A toy robot stands on two upturned paper cups. This piece joins one cup to the hip socket, and a child pushes it on by hand.

Measure from the centre of the hip's ball, which belongs to your part: 11.5 mm in diameter on a 5 mm neck. The socket is 16 mm across and the neck hangs in its 7.6 mm slot, so your body must start at least 7.5 mm below the centre. The cup's axis is vertical, 21 mm to one side. Its upper edge is 13.5 mm down and 43.5 mm across, and the wall widens downward by 7.5° a side. The cup's bottom is sunk 4.5 mm below that edge, inside a skirt 0.9 mm thick. On the side away from the cup, keep within 5 mm of the ball's centre, because a strap passes there.

Half the robot's weight, 0.64 N, comes down through the ball. The cup must not drop off when the robot is lifted. 40,000 a year.

Paper that is only pinched would creep down under a standing load. So the rear jaw is short and ends 18 mm below the ball, exactly on the cup's sunken bottom, and the 0.64 N goes straight into the board.

The skirt is held between that jaw and a long one outside. A straight barb, 19 mm wide, sits inside the curved skirt, so its two ends bite. Opposite them, two ribs spread over 15 mm follow the cup's cone. The barb is set 0.4 mm too tight and the ribs 0.3 mm, which the jaws take up by springing. For that they are polypropylene, 1.6 mm thick at the bend, tough enough to be pushed on and off.

The body is a U, 21 mm wide, with the ball on its bend, in one injection moulding. The ball is cored 6.5 mm wide, which leaves a wall of about 2.6 mm round its middle that cools without a sink mark on the running surface. A tongue in the mould forms the room for the cup.

The part in build123d (millimetres):

```python
"""Foot clip. For a whole cup. The short rear jaw stands on the cup's sunken bottom, and its barb presses the skirt against a saddle on the front jaw."""

from math import cos, radians, sin, sqrt, tan
from build123d import *

SKIRT_T = 0.9
CUP_BASE_D = 43.5
CUP_H = 60
CUP_CONE = 7.5
CUP_SKIRT = 4.5
BALL_D, NECK_D = 11.5, 5
LEAD_IN = 0.3
DRAFT, EDGE_R = 0.6, 0.4
STEP = 0.1  # where a rib or a core runs out into a drafted wall
CLIP_W = 21
CLIP_L = 23.5
BEND_D = 9.6
CLIP_CROWN = 7.6  # from the ball's centre to the bend
JAW_CORNER_R = 5.5
TOOTH_W = 1.2
TOOTH_LAND = 0.4
RAMP = 23
THICKEST = 2
BALL_CORE_D, BALL_CORE_L = 6.5, 7  # the ball is cored for an even wall
NECK_CORE_D, NECK_CORE_L = 2, 5.5  # the core tapers on into the neck
FOOT_CLIP_WALL, FOOT_CLIP_LEAN = 1.6, 1.5  # the foot clip's short jaw can spring, and its long one clears the cup's wall
SADDLE_SPAN, BARB_W, BARB_RISE = 15, 19, 1.8  # its two ribs outside the cup, and the barb inside the skirt
SADDLE_TIGHT, BARB_TIGHT = 0.3, 0.4  # each jaw springs by this much
HIP_Z = 73.5
CUP_OUT = 21
BEND_Z = -CLIP_CROWN - BEND_D / 2
TIP_Z = -CLIP_CROWN - CLIP_L
CUP_Z = CUP_H - HIP_Z  # from a hip's ball to the cup's upper edge
FLOOR_Z = CUP_Z - CUP_SKIRT
BARB_Z = FLOOR_Z + BARB_RISE
UP = (Align.CENTER, Align.CENTER, Align.MIN)


def polar(r, angle, origin=(0, 0)):
    return origin[0] + r * cos(radians(angle)), origin[1] + r * sin(radians(angle))


def ball_core():
    """Half section of the hollow in the ball."""
    top, knee = BALL_D / 2, BALL_D / 2 - BALL_CORE_L
    floor = knee - NECK_CORE_L
    with BuildSketch() as core:
        Polygon((0, top), (0, floor), (NECK_CORE_D / 2, floor), (BALL_CORE_D / 2 - BALL_CORE_L * tan(radians(2 * DRAFT)), knee), (BALL_CORE_D / 2, top), align=None)
    return core.sketch


def clip_body(wall, outer_lean, inner_lean, rear_end):
    """The U with its ball: the ball at the origin, the jaws toward -Z, the front jaw at -Y."""
    with BuildPart() as body:
        with BuildSketch(Plane.YZ):
            for r, angle, length, mode in ((BEND_D / 2, outer_lean, CLIP_L, Mode.ADD), (BEND_D / 2 - wall, inner_lean, CLIP_L + wall, Mode.SUBTRACT)):
                y, z = polar(r, -angle, (0, BEND_Z))
                end_y, end_z = polar(length, -90 - angle, (y, z))
                with BuildLine():
                    ThreePointArc((y, z), (0, BEND_Z + r), (-y, z))
                    Polyline((-y, z), (-end_y, end_z), (end_y, end_z), (y, z))
                make_face(mode=mode)
        extrude(amount=CLIP_W / 2, both=True, taper=DRAFT)
        with BuildSketch(Plane.XZ) as outline:
            with Locations((0, TIP_Z)):
                Rectangle(CLIP_W, -TIP_Z, align=(Align.CENTER, Align.MIN))
            fillet(outline.vertices().group_by(Axis.Y)[0], JAW_CORNER_R)
        extrude(amount=BEND_D, both=True, mode=Mode.INTERSECT)
        with Locations((0, 0, rear_end)):
            Box(CLIP_W, BEND_D, CLIP_L, align=(Align.CENTER, Align.MIN, Align.MAX), mode=Mode.SUBTRACT)
        rim = [f for f in body.faces() if abs(f.normal_at().Y) < 1e-3 and (abs(f.normal_at().X) > 0.1 or f.center().Z < rear_end + 0.1)]
        fillet([e for e in body.edges() if sum(e in f.edges() for f in rim) == 1], EDGE_R)
        Sphere(BALL_D / 2)
        Cylinder(NECK_D / 2, CLIP_CROWN + wall - EDGE_R, align=(Align.CENTER, Align.CENTER, Align.MAX))
        neck = body.faces().filter_by(GeomType.CYLINDER).sort_by(Axis.Z)[-1]
        fillet(neck.edges().filter_by(GeomType.LINE, reverse=True), EDGE_R)
        revolve(Plane.YZ * ball_core(), Axis.Z, mode=Mode.SUBTRACT)
    return body.part


def ramp(rise):
    """The length over which the saddle's ribs lead the cup's wall in."""
    return rise / tan(radians(RAMP))


def cup_radius(z):
    """Of a foot's outside, at z from its hip's ball."""
    return CUP_BASE_D / 2 + (CUP_Z - z) * tan(radians(CUP_CONE))


def saddle_room():
    """What a foot clip leaves free beside its long jaw: the cup's cone, and the gap between the saddle's ribs."""
    top, bottom = CUP_Z + EDGE_R, TIP_Z - EDGE_R
    with BuildPart() as room:
        with Locations((0, CUP_OUT + SADDLE_TIGHT, bottom)):
            Cone(cup_radius(bottom), cup_radius(top), top - bottom, align=UP)
        with BuildSketch(Plane.XY.offset(bottom)):
            Rectangle(SADDLE_SPAN - 2 * TOOTH_W, BEND_D - 2 * (FOOT_CLIP_WALL - STEP))
        extrude(amount=top - bottom, taper=DRAFT)
        split(bisect_by=Plane.XZ.offset(-THICKEST / 2 - SADDLE_TIGHT))
    return room.part


reach, root = THICKEST / 2 + SADDLE_TIGHT - STEP, BEND_D / 2 - FOOT_CLIP_WALL + LEAD_IN
# The barb is straight, so that its two ends bite into the curved skirt
crest = CUP_OUT - sqrt((cup_radius(BARB_Z) - SKIRT_T) ** 2 - BARB_W ** 2 / 4) - BARB_TIGHT - BARB_W / 2 * tan(radians(DRAFT))
with BuildPart() as clip:
    add(clip_body(FOOT_CLIP_WALL, FOOT_CLIP_LEAN, 0, FLOOR_Z))
    # Saddle: two ribs that follow the cup's cone
    with BuildSketch(Plane.YZ):
        Polygon((reach, CUP_Z), (-root, CUP_Z), (-root, TIP_Z + EDGE_R * 2), (reach, TIP_Z + EDGE_R * 2 + ramp(reach + root)), align=None)
    extrude(amount=SADDLE_SPAN / 2, both=True, taper=DRAFT)
    add(saddle_room(), mode=Mode.SUBTRACT)
    with BuildSketch(Plane.YZ):
        top, sole = BARB_Z + TOOTH_LAND, root + EDGE_R
        Polygon((crest, top), (crest, BARB_Z), (crest + BARB_RISE * tan(radians(RAMP)), FLOOR_Z), (sole, FLOOR_Z), (sole, top), align=None)
    extrude(amount=BARB_W / 2, both=True, taper=DRAFT)

result = clip.part
```
